This is the load-bearing member of a spraying drone's arm, between the hub and one motor. A separate fairing covers it. Distances count from the aircraft's centre.

- Hub clamp: 30 mm bore, from 88 to 136 mm. A 4 mm dowel enters from below at 96 mm.
- Motor clamp: 30 mm bore, from 680 to 720 mm. A 4 mm dowel enters from above at 685 mm.
- The two dowels set the rotor upright within 0.2°.
- Two power leads of 3.5 mm and a signal lead of 2 mm run from hub to motor inside the arm, protected from edges by rubber bungs.
- The rotor lifts up to 85 N at 700 mm, with a reaction torque of 2.5 N m.
- Outdoor use with pesticide mist.
- Six to an aircraft, 4,800 a year; low cost matters more than the last gram.

Both clamps are bored 30 mm and the leads go through the middle, so the spar is a 30 mm tube. The wall and the material are left to choose.

Bending is greatest where the tube leaves the hub clamp, 564 mm from the rotor: 85 N × 0.564 m = 48 N m. A 1 mm wall has a section modulus of 639 mm³, which gives 75 MPa. 6061-T6 yields at about 276 MPa, so stock aluminium tube is strong enough. At 156 g a piece it is heavier than carbon, but cheaper.

The tube is sawn to 634 mm, from 86 to 720 mm, so it fills both clamps. Two 4.03 mm holes take the dowels with a sliding fit. They are reamed in one jig, because their angle to each other sets the rotor upright. Each pierces one wall only and lies inside a clamp, away from the highly stressed length. The tube is anodised, with the fits masked.

The model, in FreeCAD:

```python
"""Arm spar. Along x, which counts from the aircraft's centre."""

import FreeCAD as App
import Part
from FreeCAD import Vector

ARM_R = 700
SPAR_D, SPAR_WALL, SPAR_FROM, SPAR_TO = 30, 1, 86, 720
ROOT_X = 112
ROOT_DOWEL_X = -16
MOUNT_DOWEL_X = -15
DOWEL_D = 4
DOWEL_HOLE = DOWEL_D + 0.03
X = Vector(1, 0, 0)
UP = Vector(0, 0, 1)
DOWN = Vector(0, 0, -1)
SPAR_HOLES = [(Vector(ROOT_X + ROOT_DOWEL_X, 0, 0), DOWN), (Vector(ARM_R + MOUNT_DOWEL_X, 0, 0), UP)]  # each through one wall, along its direction

start = Vector(SPAR_FROM, 0, 0)
length = SPAR_TO - SPAR_FROM
spar = Part.makeCylinder(SPAR_D / 2, length, start, X)
spar = spar.cut(Part.makeCylinder(SPAR_D / 2 - SPAR_WALL, length, start, X))
for point, direction in SPAR_HOLES:
    spar = spar.cut(Part.makeCylinder(DOWEL_HOLE / 2, SPAR_D, point, direction))

result = spar.removeSplitter()
Part.show(result)
```
